This piece forms the back and both sides of a control box 250 wide, 300 high and 150 deep, door included. Datum: middle of the back's outer face.
- Top and bottom: separate sheets 1.5 thick, welded over its ends.
- Door: a tray whose 18 mm flanges reach back to depth 132. Its foam seal, 10 wide and centred 112.25 either side of the middle, must be pressed by an edge at depth 143.
- Mounting plate, 216 x 266, put in from the front; four press-in spacers of 7.1 on 202 x 196.
- Cross bars behind: M6 bolts on 160 x 258.
- Hinges on the left: six press-in nuts of 5.4 at depth 113, in threes at pitch 38, centred 80 above and below the middle.
- Dusty hall; 7.5 kg when equipped.
- 300 a year.

Back and sides in one folded sheet leave no seam behind the switchgear. DC01 of 1.5 mm folds cleanly and is stiff enough for 7.5 kg once top and bottom are welded on. All holes are laser-cut in the flat.

Each side runs forward to 130.5, which leaves 1.5 behind the door's flanges. It then turns in by 12 and forward again by 12.5. The last fold is the edge that bites into the foam at depth 143, and the step behind it is a gutter that leads water and dust past the seal.

The gutter can't be much wider: between the two rims 223 mm remain, and the mounting plate is 216.

The sheet is 297 long, so that the two end sheets bring the box to 300. It is folded from the rims inward, because the back's bends would otherwise block the brake. Powder coating follows the welding.

CAD program (CadQuery, mm):

```python
"""Box shell. Back and sides in one, each side folded into a gutter and a rim for the door's gasket."""

import cadquery as cq

M6_HOLE = 7  # the coarse clearance, for welded and folded work
BOX_W, BOX_H, BOX_D, BOX_T = 250, 300, 150, 1.5
DOOR_D = 18
DOOR_GAP = 1.5
SHELL_D = BOX_D - DOOR_D - DOOR_GAP
GUTTER = 12
RIM_H = 12.5
HINGE_UP = 80
HINGE_BACK = 4.5
HINGE_SCREW_BACK, HINGE_SCREW_PITCH = 13, 38
CLINCH_HOLE = 5.4
BOX_BOLTS = (160, 258)
STANDOFFS = (202, 196)
STANDOFF_D = 7.1


def row(count, pitch):
    return [pitch * (k - (count - 1) / 2) for k in range(count)]


def block(side, bend, rim_bend):
    """A solid block between side and its mirror image, rounded at the bends and at the foot of the rim."""
    length = BOX_H - 2 * BOX_T
    x, z = side[2]
    return (
        cq.Workplane("XZ", origin=(0, length / 2, 0))
        .polyline([(-u, v) for u, v in side[::-1]] + side)
        .close()
        .extrude(length)
        .edges("|Y")
        .filter(lambda e: abs(abs(e.Center().x) - x) < 0.01 and abs(e.Center().z - z) < 0.01)
        .fillet(rim_bend)
        .edges("|Y")
        .edges("<X or >X")
        .fillet(bend)
    )


BOX_SIDE = [(BOX_W / 2, 0), (BOX_W / 2, SHELL_D), (BOX_W / 2 - GUTTER, SHELL_D), (BOX_W / 2 - GUTTER, SHELL_D + RIM_H)]
INNER_SIDE = [
    (BOX_W / 2 - BOX_T, BOX_T),
    (BOX_W / 2 - BOX_T, SHELL_D - BOX_T),
    (BOX_W / 2 - GUTTER - BOX_T, SHELL_D - BOX_T),
    (BOX_W / 2 - GUTTER - BOX_T, SHELL_D + RIM_H),
]
HINGE_NUTS = [
    (y + z, SHELL_D - HINGE_BACK - HINGE_SCREW_BACK)
    for y in (-HINGE_UP, HINGE_UP)
    for z in row(3, HINGE_SCREW_PITCH)
]

# The folded sheet, with an inner bend radius of one thickness
shell = block(BOX_SIDE, 2 * BOX_T, BOX_T).cut(block(INNER_SIDE, BOX_T, 2 * BOX_T))

# Holes in the back
shell = shell.cut(cq.Workplane("XY").rarray(*BOX_BOLTS, 2, 2).circle(M6_HOLE / 2).extrude(BOX_T))
shell = shell.cut(cq.Workplane("XY").rarray(*STANDOFFS, 2, 2).circle(STANDOFF_D / 2).extrude(BOX_T))

# Holes for the hinges' clinch nuts, in the left side
shell = shell.cut(
    cq.Workplane("YZ", origin=(-BOX_W / 2, 0, 0)).pushPoints(HINGE_NUTS).circle(CLINCH_HOLE / 2).extrude(BOX_T)
)

result = shell
```
